Along each side of a football pitch, a 35 mm ball can lie against the edge strip where the outermost boot misses it: the boot ends 37.5 mm from the edge of the playing sheet when its rod is pushed in. This piece must bring the ball within reach. It lies in a rebate 4 mm deep in the pitch board, under a 1 mm sheet that needs surfaces without steps. At both ends it meets a corner slope, which is 14 mm high in the corner and falls evenly to nothing 257.5 mm along each wall; the corner pieces can be trimmed square to suit. The corners are 1,223 mm apart, and boots pass 5 mm above the flat, up to 26.5 mm from the sheet's edge. We need 4,000 a year.

The ball has to roll inward until a boot overlaps it. A bank 40 mm wide takes the ball's centre at least 40 mm from the edge, so its far side is 57.5 mm out and the boot, ending at 37.5 mm, covers 20 mm of it.

The height follows from the corner slopes. At 14 x 40 / 257.5 = 2.2 mm above the board, both surfaces meet on a line square to the wall. The ends are then plain saw cuts, and the bank is 787.6 mm long with 0.2 mm of play at each end. The boots still clear it by about 4.3 mm.

It is sawn from beech as one long section: 4 mm thick at the inner edge, to fill the rebate, and 6.2 mm at the wall.

CAD program (CadQuery, mm):

```python
"""Side bank. Rolls the ball off the side, to where a boot reaches it; its ends lie flush with the wedges."""

import cadquery as cq

INNER = 365
GOAL_X, GOAL_W = 612, 190
FIT = 0.2
GAP = 0.5
STRIP_T = 12
FIELD_X, FIELD_Y = GOAL_X - GAP, INNER - STRIP_T - GAP
WEDGE_T, WEDGE_SUNK, BANK_W = 18, 4, 40
WEDGE_LEG, WEDGE_RISE = FIELD_Y - GOAL_W / 2, WEDGE_T - WEDGE_SUNK  # a wedge runs out at the goal post
BANK_RISE = WEDGE_RISE * BANK_W / WEDGE_LEG
BANK_END = FIELD_X - WEDGE_LEG + BANK_W - FIT
BANK_SECTION = [(0, 0), (BANK_W, 0), (BANK_W, WEDGE_SUNK), (0, WEDGE_SUNK + BANK_RISE)]

bank = cq.Workplane("YZ").polyline(BANK_SECTION).close().extrude(BANK_END, both=True)

result = bank
```
